All power, signals and air for a robot arm enter through two plug connectors on the side of its pedestal. They need a carrier that closes the pedestal's window, 150 x 190 mm, and comes off for wiring. Taking the window's centre as datum, y up, the pedestal has M4 threads at the corners and mid-sides of a rectangle 176 x 220 mm, and a flat face 200 mm wide. A 1 mm rubber gasket lies between.

The connectors are centred at x ±35, y -36. Each needs an opening of 35 x 86 mm and four M4 screws on 32 x 103 mm, driven from outside. Plugging, and cables that get pulled, load them with up to 200 N. The hall is dusty, with splashes. Plan for 150 a year.

This is a flat cover with two openings, so it is laser-cut from 3 mm 5052 sheet and painted. At 150 a year no tool pays, and the laser cuts outline, openings and holes in one go.

At 196 x 240 mm it overlaps the window by 23 mm at the sides and 25 mm at top and bottom. The screw line runs 10 mm inside the plate's edge, with gasket on both sides of it. Eight screws, at most 110 mm apart, keep the thin plate down on the rubber.

The connectors' screws come from outside, and nobody can hold a nut inside the closed pedestal. Their eight holes are therefore 5.4 mm, for M4 clinch nuts pressed in from behind. All eight nuts lie within the window; the nearest still clears its edge by 3.5 mm, so none fouls the pedestal.

A web of 35 mm remains between the two openings. The corners are rounded to 6 mm.

CAD program (CadQuery, mm):

```python
"""Connector plate."""

import cadquery as cq

BOX_PLATE = (196, 240)
BOX_PLATE_T = 3
BOX_SCREWS = (176, 220)
PLUG_PITCH, PLUG_DOWN, PLUG_CUTOUT, PLUG_SCREWS = 70, 36, (35, 86), (32, 103)  # size 16 B heavy-duty connector
CLEARANCE = {3: 3.4, 4: 4.5, 5: 5.5, 6: 6.6, 8: 9, 10: 11, 12: 13.5, 16: 17.5}
CLINCH = {4: (5.4, 7.9, 2), 6: (8.7, 11, 4)}  # hole, body and height of a clinch nut


def row_of(pitch, count):
    return [pitch * (k - (count - 1) / 2) for k in range(count)]


BOX_PLATE_SCREWS = [(x, y) for x in row_of(BOX_SCREWS[0] / 2, 3) for y in row_of(BOX_SCREWS[1] / 2, 3) if x or y]
PLUGS = [(x, -PLUG_DOWN) for x in row_of(PLUG_PITCH, 2)]
PLUG_NUTS = [
    (x + i * PLUG_SCREWS[0] / 2, y + j * PLUG_SCREWS[1] / 2) for x, y in PLUGS for i in (-1, 1) for j in (-1, 1)
]

plug_cutouts = cq.Workplane("XY").pushPoints(PLUGS).rect(*PLUG_CUTOUT).extrude(BOX_PLATE_T).edges("|Z").fillet(2)

plate = (
    cq.Workplane("XY")
    .box(*BOX_PLATE, BOX_PLATE_T, centered=(True, True, False))
    .edges("|Z")
    .fillet(6)
    .faces(">Z")
    .workplane(origin=(0, 0, 0))
    .pushPoints(BOX_PLATE_SCREWS)
    .hole(CLEARANCE[4])
    .cut(plug_cutouts)
    .pushPoints(PLUG_NUTS)
    .hole(CLINCH[4][0])
)

result = plate
```
